- Hangs in a carburetor's main jet and changes its free area: about 3.3 mm² at cruise, 5.0 mm² under load.
- Moved by a small vacuum piston, 7.94 mm across, sliding in an upright bore. The piston has a 2.05 mm cross hole.
- Datum: that cross hole, piston raised (load). The jet's axis is 8.5 mm to the side. Its 2.8 mm bore runs from 65 to 67 mm below, with a countersunk mouth above.
- At cruise the piston is 5 mm lower.
- On the way down the rod passes a 2.5 mm guide hole. An open slot joins the piston's bore to it.
- Forces are below 1 N; petrol and vapour all round.
- Needed: two per carburetor, 60,000 a year. Owners swap them to tune the engine.

A 2.8 mm jet has 6.16 mm² of area. To leave 3.3 mm² the rod must be 1.9 mm thick, and to leave 5.0 mm² it must be 1.2 mm. So I start from 2 mm brass wire, C260, bend it once and grind the two steps at its end. Turning it from bar would still leave the hook to be made.

The short leg reaches into the piston's cross hole, and the guide hole keeps the long leg from moving outward, so no clip is needed. Lifting the piston out brings the rod with it.

The long leg ends 69 mm below the cross hole. The thin step is the last 6 mm, so with the piston raised it overlaps the jet's bore by 2 mm at each end. The 1.9 mm step is 8 mm long. Lowered by 5 mm, it covers the bore with 1 mm to spare below. The flow at either position then doesn't depend on small errors of height.

CAD program (CadQuery, mm):

```python
"""Metering rod."""

import cadquery as cq

PRIMARY_JET = (-1, 52.5, 25)
PISTON = (-1, 44)
ROD_STEPS = [(1.9, 14), (1.2, 6)]
TOWER = 94


def tube(outer, inner, length):
    return cq.Workplane("XY").circle(outer / 2).circle(inner / 2).extrude(length)


reach, tip = PRIMARY_JET[1] - PISTON[1], PRIMARY_JET[2] - 3 - (TOWER - 3)
wire = 2

# A wire bent through points, on a centre-line radius of one wire.
path = (
    cq.Workplane("YZ")
    .moveTo(-2, 0)
    .lineTo(reach - wire, 0)
    .tangentArcPoint((reach, -wire), relative=False)
    .lineTo(reach, tip)
)
part = cq.Workplane("XZ", origin=(0, -2, 0)).circle(wire / 2).sweep(path)

for d, length in ROD_STEPS:
    part = part.cut(tube(4, d, length).translate((0, reach, tip)))

result = part
```
